A servo motor's encoder board needs a support that puts its optical detector in the right place over a spinning disc. From the bracket's rear face, the disc's reading side is 1.1 mm behind; the disc is 22 mm across. The detector stands 0.9 mm out of the board's front and works at 1.5 ±0.5 mm from the disc, within 0.4 mm sideways. The bracket has a 26 mm register, 2 mm deep, and M2 threads 15.3 mm either side of the axis. The board has matching screw holes, and two 1.5 mm holes at 12.8 mm radius, at 160 and 335 degrees. All must stay inside a 36 mm circle. Air reaches 117 C. Annual quantity: 50,000.

Adding up the stack gives the height: 1.1 + 1.5 + 0.9 = 3.5 mm from bracket to board. What remains is to hold that at 117 C, and PPS-GF40 creeps very little there. It is injection-moulded, and drafted from a split at the bracket's face.

I make it a ring, so the board is supported all round. The bore is 23.4 mm at its mouth, and clears the disc by nearly 0.7 mm a side; the frame can therefore go on after the disc. A 25.9 mm spigot, 1.5 mm long, centres it in the register with 0.05 mm of play a side.

Two 1.45 mm pegs locate the board with 0.025 mm a side, so both fits together use little of the 0.4 mm. Their uneven angles let the board on one way only. Two ears carry the screws, which pass through board and frame into the bracket, so the same pair clamps both.

CAD program (OpenSCAD, mm):

```openscad
// Encoder frame.
// It spaces the board from the rear bracket and locates it; its bore passes over the disc. Origin: the face that lies on the bracket.

$fn = 180;

LEAD_IN = 0.3;
REAR_BOSS_Z = 87.5;
FRAME_SCREW_R = 15.3;
FRAME_D = 27.6;
FRAME_BORE = 23.4;
FRAME_SPIGOT = 25.9;
FRAME_SPIGOT_H = 1.5;
FRAME_EAR = 4.2;
FRAME_HOLE = 2.3;
PEG_R = 12.8;
PEG_ANGLES = [160, 335];
PEG_D = 1.45;
PEG_H = 1.8;
ENCODER_BOARD_Z = 91;
MOULD_DRAFT = 0.6;

top = ENCODER_BOARD_Z - REAR_BOSS_Z;
spigot = FRAME_SPIGOT / 2;
eps = 0.01;

// A round boss whose wall leans inward by the draft angle.
module drafted(d, height, angle) {
    cylinder(h = height, r1 = d / 2, r2 = d / 2 - height * tan(angle));
}

// A hole on a tapered core pin, d across at the mouth.
module cored(d, depth, draft) {
    translate([0, 0, -eps])
        cylinder(h = depth + 2 * eps,
                 r1 = d / 2 + eps * tan(draft),
                 r2 = d / 2 - (depth + eps) * tan(draft));
}

module wall() {
    drafted(FRAME_D, top, MOULD_DRAFT);
    hull()
        for (x = [FRAME_SCREW_R, -FRAME_SCREW_R])
            translate([x, 0, 0])
                drafted(FRAME_EAR, top, MOULD_DRAFT);
}

module spigot() {
    rotate_extrude()
        polygon([
            [0, eps],
            [0, -FRAME_SPIGOT_H],
            [spigot - LEAD_IN, -FRAME_SPIGOT_H],
            [spigot, LEAD_IN - FRAME_SPIGOT_H],
            [spigot, eps]
        ]);
}

module peg() {
    rotate_extrude()
        polygon([
            [0, -eps],
            [PEG_D / 2, -eps],
            [PEG_D / 2, PEG_H - LEAD_IN],
            [PEG_D / 2 - LEAD_IN, PEG_H],
            [0, PEG_H]
        ]);
}

module encoder_frame() {
    difference() {
        union() {
            wall();
            spigot();
        }
        translate([0, 0, -FRAME_SPIGOT_H])
            cored(FRAME_BORE, top + FRAME_SPIGOT_H, MOULD_DRAFT);
        for (x = [FRAME_SCREW_R, -FRAME_SCREW_R])
            translate([x, 0, -eps])
                cylinder(h = top + 2 * eps, d = FRAME_HOLE);
    }
    for (a = PEG_ANGLES)
        translate([PEG_R * cos(a), PEG_R * sin(a), top])
            peg();
}

encoder_frame();
```
